The rear wall of a feeder cabinet's lower half. A fitter has to reach through it with both hands and a spanner, to the nuts under a vibrating drive.

- It fills an opening 820 mm wide and 380 mm high between 40 mm square steel tubes, flush with their outer faces.
- A removable sheet cover, 410 x 350 mm, closes the access from outside. It sits in the middle of the opening.
- The cover's four M5 screws lie 386 mm apart across and 260 mm apart in height. They go into weld nuts, 10 mm across flats, on the inside.
- The cabinet shakes slightly at 50 Hz.
- Build rate: 20 a year.

The access should be as large as the cover allows. I cut it 360 x 300 mm, which leaves the cover 25 mm of overlap all round. The screws lie beside the opening, 13 mm from its edge. A weld nut is 11.5 mm across its corners, so about 7 mm of flat sheet remains between nut and edge for the welding. The opening's corners have a 15 mm radius, which is kinder to forearms and doesn't start cracks under vibration.

The panel is 1.5 mm DC01, laser-cut and folded. Above and below the opening only 40 mm of height is left, so the sheet would be floppy there if it were flat. A 15 mm flange on each of the four sides stiffens those strips and gives the welds an edge along the uprights. The four screw holes are 5.5 mm.

The part in CadQuery (millimetres):

```python
"""Hatch panel."""

import cadquery as cq

CLEAR = {3: 3.4, 4: 4.5, 5: 5.5, 6: 6.6, 8: 9, 10: 11, 12: 13.5, 16: 17}
UNDERSIDE = 130
LOW_DECK = 610
DECK_T = 20
SHEET = 1.5
LOW_TOP = LOW_DECK - DECK_T
RETURN = 15
HATCH = (360, 300)
HATCH_SCREWS = (386, 260)
FEEDER = 900
FEEDER_TUBE = 40
FEEDER_SPAN = FEEDER - 2 * FEEDER_TUBE
STAND_OPENING = LOW_TOP - UNDERSIDE - 2 * FEEDER_TUBE


def folded(plane, across, length, depth=RETURN, t=SHEET):
    """Sheet folded down at both sides, with an inside radius of one thickness."""
    half = across / 2
    bend = half - 2 * t
    return (
        cq.Workplane(plane)
        .moveTo(-half, -depth)
        .lineTo(-half, -2 * t)
        .tangentArcPoint((-bend, 0), relative=False)
        .lineTo(bend, 0)
        .tangentArcPoint((half, -2 * t), relative=False)
        .lineTo(half, -depth)
        .lineTo(half - t, -depth)
        .lineTo(half - t, -2 * t)
        .tangentArcPoint((bend, -t), relative=False)
        .lineTo(-bend, -t)
        .tangentArcPoint((-half + t, -2 * t), relative=False)
        .lineTo(-half + t, -depth)
        .close()
        .extrude(length / 2, both=True)
    )


def tray(width, height, depth=RETURN, t=SHEET):
    """A panel with its face on z = 0 and four flanges behind it."""
    return folded("XZ", width, height - 4 * t, depth, t).union(
        folded("YZ", height, width - 4 * t, depth, t)
    )


opening = cq.Workplane("XY").rect(*HATCH).extrude(-SHEET).edges("|Z").fillet(15)
screws = (
    cq.Workplane("XY")
    .rect(*HATCH_SCREWS, forConstruction=True)
    .vertices()
    .circle(CLEAR[5] / 2)
    .extrude(-SHEET)
)

result = tray(FEEDER_SPAN, STAND_OPENING).cut(opening).cut(screws)
```
